- The ball under a toy's solar panel, by which the panel is aimed. Datum: the ball's centre, with the panel above.
- It sits in an acetal cup with a seat of 9 mm radius. Two springy jaws grip it up to 12° above the equator.
- It must tilt by 45° every way without leaving the jaws' grip. For that, the neck may be 9 mm thick at most.
- The panel's case is ABS. Its socket, in a boss 8 mm across at the mouth, is 6.1 mm wide and runs from 14.5 to 19 mm above the datum, closed at the top. The joint is permanent.
- Loads: 20 N of pull before the jaws let go, and 80 mN m of friction when the panel is turned.
- Yearly need: 30,000.

The case is ABS and the joint permanent, so I mould the knuckle in ABS and weld it. ABS also rubs well against the acetal cup.

The ball has a 9 mm radius, to match the seat. A solid one would sink as it cools and lose its roundness, so it is cored from below by an 11 mm bore. That means cutting the ball off flat, 6.3 mm under its centre. The cut's edge lies 46° from the lower pole. At 45° of tilt it just reaches the equator, so the jaws, which grip up to 12° higher, still hold full ball.

The neck is 8 mm thick, like the case's boss, and carries on as a 6 mm spigot, 4.5 mm long. A weld ridge 0.3 mm high on its end melts into the socket's floor. A narrow bore, about 3 mm wide, runs right through, keeps the neck's wall even and lets air out of the socket.

The mould parts at the ball's equator.

The part in build123d (millimetres):

```python
"""Knuckle."""

from build123d import *

DIRECTOR_W, DIRECTOR_H = 0.6, 0.3  # energy director of an ultrasonic weld: a ridge that melts into the other piece
SWIVEL_R = 9
KNUCKLE_NECK_D = 8
NECK_FLARE_H = 1.5
KNUCKLE_FOOT, KNUCKLE_BORE_D, KNUCKLE_SPIGOT_D, KNUCKLE_SPIGOT_L, KNUCKLE_VENT_D = 6.3, 11, 6, 3, 3  # the spigot's end is welded to the floor of its socket
CASE_AT = 16


def turned(points):
    """The half section of a round feature, from (radius, height) corners."""
    with BuildSketch(Plane.XZ) as section:
        Polygon(*points, align=None)
    return section.sketch


def director(radius, z, middle, arc):
    """An energy director that stands down from the height z: arc degrees of a ring, about the direction middle."""
    with BuildPart() as ridge:
        revolve(Rot(0, 0, middle - arc / 2) * turned([(radius - DIRECTOR_W / 2, z), (radius, z - DIRECTOR_H), (radius + DIRECTOR_W / 2, z)]), Axis.Z, arc)
    return ridge.part


shoulder, top, spigot = CASE_AT - NECK_FLARE_H, CASE_AT + KNUCKLE_SPIGOT_L, KNUCKLE_SPIGOT_D / 2
ridge = director((KNUCKLE_SPIGOT_D + KNUCKLE_VENT_D) / 4, -top, 180, 360)
with BuildPart() as knuckle:
    with BuildSketch(Plane.XZ):
        Circle(SWIVEL_R)
        Polygon((0, 0), (KNUCKLE_NECK_D / 2 + 0.1, 0), (KNUCKLE_NECK_D / 2 - 0.1, shoulder), (spigot, shoulder), (spigot, top), (0, top), align=None)
        Polygon((KNUCKLE_BORE_D / 2, -KNUCKLE_FOOT), (2 * SWIVEL_R, -KNUCKLE_FOOT), (2 * SWIVEL_R, top), (KNUCKLE_VENT_D / 2 - 0.2, top), (KNUCKLE_VENT_D / 2 + 0.1, SWIVEL_R - 2.5),
                (KNUCKLE_BORE_D / 2 - 0.2, SWIVEL_R / 3), align=None, mode=Mode.INTERSECT)
    revolve(axis=Axis.Z)
    add(Rot(180, 0, 0) * ridge)

result = knuckle.part
```
